The main circuit board of a spraying drone is sealed by pouring soft resin over it. This part contains the resin and stays on the aircraft with the board.

Datum: the middle of the board's back face; forward is toward the components.
- Board: 140 x 64 mm, 1.6 mm thick, corners of 3 mm.
- It is screwed to four round standoffs, 4.2 mm across, at ±65 and ±22 mm. They rise from a metal plate 5 mm behind the board and end at the board's back.
- Resin must flow behind the board and cover its front by 7.5 mm. The sockets stand out forward through it.
- No resin may reach the standoffs' threads. The resin is poured and sets before the board goes on the standoffs, and plugs keep a well 7.5 mm across open over each screw hole.
- The board runs on up to 58.8 V, so the part must not feed a fire.
- Vibration, heat from the converters, damp.
- 8,400 a year.

An open tray does it, since every socket faces forward and no wall needs an opening that could leak. I mould it in PC-ABS of a V0 grade, which is flame-retardant and keeps its shape well.

The floor is 2 mm thick and lies on the metal plate, which leaves 3 mm behind the board for resin. The room is 1 mm larger than the board all round, enough for resin to run down past the edge. Walls of 2 mm rise to 9.6 mm, half a millimetre above the resin, so that a full pour does not spill.

Four bosses carry the board at its screws. Each has a 4.4 mm hole that slips over a standoff, and its top closes against the board's back. That keeps resin out from behind, and the plugs keep it out from the front, so the threads stay clean.

Walls and holes have 1° of draft, so the tool is a plain core and cavity. The floor is rounded into the walls, and the bosses' roots have a radius of 0.6 mm.

The model, in CadQuery:

```python
"""Hub tray."""

import math
import cadquery as cq

ROOT_R = 0.6
DECK_T = 3
BOARD_W = 140
BOARD_H = 64
BOARD_R = 3
BOARD_HOLES = (65, 22)
STANDOFF, STANDOFF_HOLE = 8, 4.2
HUB_WALL, HUB_GAP, HUB_RIM = 2, 1, 9.6  # the board is potted in a tray, and its sealed sockets stand out
DRAFT = 1


def tan(degrees):
    return math.tan(math.radians(degrees))


def slab(margin, z0, z1, r):
    """The board's outline with a margin at z0, carried to z1; it widens by the draft."""
    w, h = BOARD_W + 2 * margin, BOARD_H + 2 * margin
    grow = 2 * (z1 - z0) * tan(DRAFT)
    bottom = cq.Sketch().rect(w, h).vertices().fillet(r)
    top = cq.Sketch().rect(w + grow, h + grow).vertices().fillet(r)
    return (
        cq.Workplane("XY", origin=(0, 0, z0))
        .placeSketch(bottom, top.moved(cq.Location(cq.Vector(0, 0, z1 - z0))))
        .loft(ruled=True)
    )


BOARD_SCREWS = [(i * BOARD_HOLES[0], j * BOARD_HOLES[1]) for i in (1, -1) for j in (1, -1)]
HUB_BACK = DECK_T - STANDOFF


def rods(d):
    """Cylinders at the board's screws, from z = 0 with diameter d down to the back; they widen by the draft."""
    length = -HUB_BACK
    cone = cq.Solid.makeCone(
        d / 2, d / 2 + length * tan(DRAFT), length, cq.Vector(0, 0, 0), cq.Vector(0, 0, -1)
    )
    return cq.Workplane("XY").pushPoints(BOARD_SCREWS).eachpoint(lambda loc: cone.moved(loc))


def hub_room():
    """The room in the hub's tray; the board lies on four bosses at z = 0."""
    return (
        slab(HUB_GAP, HUB_BACK + HUB_WALL, HUB_RIM, BOARD_R)
        .faces("<Z")
        .edges()
        .fillet(HUB_WALL / 2)
        .cut(rods(7.6))
        .faces("<Z")
        .edges("%CIRCLE")
        .filter(lambda e: e.IsClosed())
        .fillet(ROOT_R)
    )


tray = (
    slab(HUB_GAP + HUB_WALL, HUB_BACK, HUB_RIM, BOARD_R + HUB_WALL)
    .cut(hub_room())
    .cut(rods(STANDOFF_HOLE + 0.2))
)

result = tray
```
